Design the plate that closes the rear of a sliding sleeve in a robot wrist and moves it. Datum: the sleeve's axis and its rear face.

- Sleeve: 92 mm outside, 80 inside, with six M3 threads on an 86 mm circle, at 0° and ±40° from the horizontal on each side.
- On the axis: a grip actuator, from behind, working with 4 kN.
- 51 mm above: the roll motor, from behind. Both have a 22 mm pilot and four M4 threads on a 31 mm circle, at 45°.
- 72 mm below: a nut with M20 × 1.5 outside and a 24 mm hexagon collar in front. Its screw moves everything 100 mm, with up to 3 kN.

The housing has slots 42 mm wide above and below, open to 94 mm from the axis. They must also take the hand's roll torque, 47 N·m. With the sleeve right in, 15 mm are free behind it. Greased and enclosed. Three a year.

Everything mounts on one plane, so this is a flat plate, milled from both sides in aluminium 6061-T6. It is 12 mm thick; with the M3 heads that fills the 15 mm behind the sleeve.

A disc of 91.4 mm covers the sleeve's end. An ear reaches 72 mm up, for the roll motor, and another 90 mm down, for the nut. The ears are 41.8 mm wide and run in the 42 mm slots, which keeps the sleeve from turning.

The lower ear is the loaded one. Where it leaves the sleeve's rim, 30 mm from the nut, small run-outs for the cutter narrow it to 37.6 mm: 3,000 × 30 / (37.6 × 12² / 6) = 100 MPa, well under the alloy's yield.

The M20 × 1.5 thread goes right through. The nut enters from the front, so its collar takes the pull when the load is drawn in. The motors' M4 heads are counterbored into the front face, clear of the gears.

CAD program (CadQuery, mm):

```python
"""Quill carrier; the quill is the sleeve. Its axis is z, which points forward, and y is up. Its rear face lies at z = 295, not at 0, and the plate behind it reaches back to z = 283."""

import math
import cadquery as cq


def polar(radius, angle, centre=(0, 0)):
    return (centre[0] + radius * math.cos(math.radians(angle)), centre[1] + radius * math.sin(math.radians(angle)))


def ring(pcd, count, start=45, centre=(0, 0)):
    return [polar(pcd / 2, start + k * 360 / count, centre) for k in range(count)]


CLEAR = {3: 3.4, 4: 4.5, 5: 5.5, 6: 6.6, 8: 9, 10: 11, 12: 13.5, 16: 17.5}
COUNTERBORE = {3: 6.5, 4: 7.5, 5: 9.5, 6: 11, 8: 14, 10: 17.5}
LEAD = 0.5
EAR_SLOT = 42
QUILL_D = 92
QUILL = (295, 468)
CARRIER_Z = 283
QUILL_SCREWS = [polar(43, a + b) for a in (0, 180) for b in (-40, 0, 40)]
ROLL_MODULE = 1.5
ROLL_TEETH = 50
ROLL_PINION = 18
ROLL_Y, EXTEND_Y = ROLL_MODULE * (ROLL_TEETH + ROLL_PINION) / 2, -72
ROLL_MOTOR = ((40, 62), (38, 72), (22, 2), (12, 32), (31, 4))
GRIP_MOTOR = ((40, 78), (38, 72), (22, 2), (14, 60), (31, 4))

ear, top = EAR_SLOT / 2 - 0.1, QUILL[0]
thickness = top - CARRIER_Z
y0, y1 = EXTEND_Y - 18, ROLL_Y + 21
rear = cq.Workplane("XY", origin=(0, 0, CARRIER_Z))
front = cq.Workplane("XY", origin=(0, 0, top))

ears = (
    rear.center(0, (y0 + y1) / 2)
    .rect(2 * ear, y1 - y0)
    .extrude(thickness)
    .edges("|Z")
    .fillet(8)
)
# the cutter's run-out beside the ears
runout = rear.rarray(2 * (ear + 1.5), 2 * 42, 2, 2).circle(3.6).extrude(thickness)
carrier = rear.circle(QUILL_D / 2 - 0.3).extrude(thickness).union(ears).cut(runout)

for y, motor in ((0, GRIP_MOTOR), (ROLL_Y, ROLL_MOTOR)):
    # a bore for a fit, with its lead-in
    bore = motor[2][0]
    seat = (
        rear.center(0, y)
        .circle(bore / 2)
        .extrude(thickness)
        .union(rear.center(0, y).circle(bore / 2 + LEAD).workplane(offset=LEAD).circle(bore / 2).loft(ruled=True))
    )
    carrier = (
        carrier.cut(seat)
        .copyWorkplane(front)
        .pushPoints(ring(motor[4][0], 4, 45, (0, y)))
        .cboreHole(CLEAR[4], COUNTERBORE[4], 4 + 0.5)
    )

carrier = (
    carrier.copyWorkplane(front)
    .pushPoints([(0, EXTEND_Y)])
    .hole(20)  # M20 x 1.5, for the extension nut
    .copyWorkplane(front)
    .pushPoints(QUILL_SCREWS)
    .hole(CLEAR[3])
)

result = carrier
```
